- The single rear leg of an 11 kg drone that lands vertically on three legs, on gravel or stubble.
- Socket in the tail: bore 14.2 mm, 22.3 mm deep, its mouth centred 113.5 mm above the ground. The axis leans 29° from the vertical, so the leg runs down and aft.
- The leg must touch the ground when the front feet do.
- Load in a 3 g landing: 70 N upward at the ground, with up to 35 N sideways from drift.
- It may slide over stones and must not dig in.
- Dust and sun, up to 35 °C.
- 300 a year.

A sliding foot on rough ground should be round, so the leg ends in a half ball of 8.5 mm radius. Its centre lies 120 mm down the axis from the socket's mouth, which puts the ball just on the ground.

The rest is a plain 17 mm rod with a spigot, 14 mm thick and 22 mm long, that leaves 0.1 mm all round for glue. The shoulder between them rests on the socket's mouth and takes the push along the leg.

The spigot at that shoulder is the weakest section. Drift may go any way, and forward is worst, as it drags the foot aft: the 70 N then act 58 mm behind the shoulder and the 35 N 113.5 mm below it, which makes 8.0 N m. Over 269 mm³ the stress is 30 MPa, against roughly 100 for glass-filled nylon.

Ground rod of PA6-GF30 needs only its two ends turned, which suits 300 a year better than a mould.

The part in build123d (millimetres):

```python
"""Rear leg. z runs up its axis from the ball's centre; the socket's mouth is at z = 120."""

from build123d import *

SKID_D = 17
SKID_SPIGOT = 14
SKID_ZS = (120, 142)


def turn(profile):
    """Adds a body of revolution about z, from corners (r, z)."""
    with BuildSketch(Plane.XZ) as section:
        Polygon(*profile, align=None)
    revolve(section.sketch, Axis.Z)


def skid_profile():
    (mouth, end), r, spigot = SKID_ZS, SKID_D / 2, SKID_SPIGOT / 2
    return [(r, 0), (r, mouth), (spigot, mouth), (spigot, end - 0.8), (spigot - 0.8, end)]


with BuildPart() as p:
    Sphere(SKID_D / 2, arc_size2=0, align=(Align.CENTER, Align.CENTER, Align.MAX))
    turn([(0, 0), *skid_profile(), (0, SKID_ZS[1])])

result = p.part
```
